Design the outer closure for a heavy wheel hub. It keeps grease in and dust and splashes out, and turns with the hub at up to about 17 rpm. It carries no load, but must stay in place without attention and come off for bearing adjustment.

All depths are from the hub's outer end face:
- The hub's bore is 149.96 mm and its end is 200 mm in outside diameter, with a 1 mm chamfer.
- The bearing's rollers end 20 mm inside the bore.
- A lock nut, 120 mm across, ends 1 mm outside the face.
- The fixed axle, 90 mm in diameter, ends 4 mm outside the face.
- The tyre's side is 25 mm outside the face; stay within it.
- The wheel goes on and off over the fitted cap; its bore is 204 mm.

The nut and axle stand still while the cap turns round them. Quantity: 96 a year.

The cap must seal a round bore and clear a nut and axle end that do not turn with it. I turn it from C45 and paint it; a simple round part at 96 a year suits the lathe.

A spigot of 150.05 mm gives 0.09 mm of interference in the bore. That holds the cap and closes the joint without screws. The spigot is 12 mm long and ends 8 mm short of the rollers. A 1 mm chamfer starts it into the bore.

Inside, a 130 mm hollow leaves 5 mm round the nut. It reaches 8 mm beyond the hub's face, so the axle end has 4 mm of room.

The rim is 198 mm across and 15 mm thick, which leaves 7 mm over the hollow and keeps the cap 10 mm inside the tyre's side. The wheel's bore passes over it with 3 mm all round. It sits on the hub's face and stops the cap when it is knocked in. With the wheel off, a wedge driven into the joint at the hub's chamfer takes it off.

CAD program (CadQuery, mm):

```python
"""Hub cap."""

import cadquery as cq

BEARING_OD = 150
CAP_D, CAP_T, CAP_SPIGOT, CAP_ROOM = 200, 15, 12, (130, 8)
PRESS = 0.09

CUP_SEAT = BEARING_OD - 0.04  # the cups turn under load: N7

cap = (
    cq.Workplane("XY")
    .circle((CAP_D - 2) / 2)
    .extrude(CAP_T)
    .faces(">Z")
    .edges()
    .chamfer(1)
)
spigot = (
    cq.Workplane("XY")
    .circle((CUP_SEAT + PRESS) / 2)
    .extrude(-CAP_SPIGOT)
    .faces("<Z")
    .edges()
    .chamfer(1)
)
room = (
    cq.Workplane("XY", origin=(0, 0, -CAP_SPIGOT))
    .circle(CAP_ROOM[0] / 2)
    .extrude(CAP_SPIGOT + CAP_ROOM[1])
)

result = cap.union(spigot).cut(room)
```
